Power and signal cables run loose through a drone's hollow arm, which shakes whenever the rotors turn. This part sits in each end of the tube.

- The tube's bore is 46 mm.
- The loom is about 17 mm across in its braid and must stay in the middle, clear of the tube's cut edge.
- The loom's ends already carry connectors, together wider than the loom, when this part is fitted.
- It has no load but the loom's own weight and vibration.
- It should keep most dust and spray out of the tube.
- It is fitted once, by hand, and stays in.

With four arms to an aircraft, 960 are needed a year.

Since the connectors are already on, a closed ring would be hard to thread over them. I cut a slit from the bore to the rim, so the bung opens and goes round the finished loom.

Closed-cell foam suits the job: it damps the shaking, can't chafe the braid and takes up no water. The disc is 46 mm across, the tube's own bore, so the slit can't spread once it is in. The 17 mm hole holds the loom in the centre, with 14.5 mm of foam all round. At 10 mm thick it stands square in the tube and still bends easily in the fingers.

Outline, hole and slit are all straight through, which suits a steel-rule die. The slit is a plain cut by a single rule, with no width. A slit 1 mm wide would need two rules with their edges 1 mm apart; at the usual 0.7 mm thick, these would leave 0.3 mm between them, where the strip of foam would jam. The model below draws the cut 0.1 mm wide, only so that it shows; the die has one rule along its middle. One stroke then makes the piece from sheet, and the bung still opens round the loom. Glue holds it in the tube.

The model, in CadQuery:

```python
"""Cable bung. Slit, so that it goes round the finished loom."""

import cadquery as cq

TUBE_D = 50
TUBE_WALL = 2
BUNG_T, BUNG_BORE, BUNG_SLIT = 10, 17, 0.1  # the slit is a single rule's cut, given a width only so that it shows

bung = (
    cq.Workplane("XY", origin=(0, 0, -BUNG_T / 2))
    .circle(TUBE_D / 2 - TUBE_WALL)
    .circle(BUNG_BORE / 2)
    .extrude(BUNG_T)
)
slit = cq.Workplane("XY", origin=(TUBE_D / 4, 0, 0)).box(TUBE_D / 2, BUNG_SLIT, BUNG_T)

result = bung.cut(slit)
```
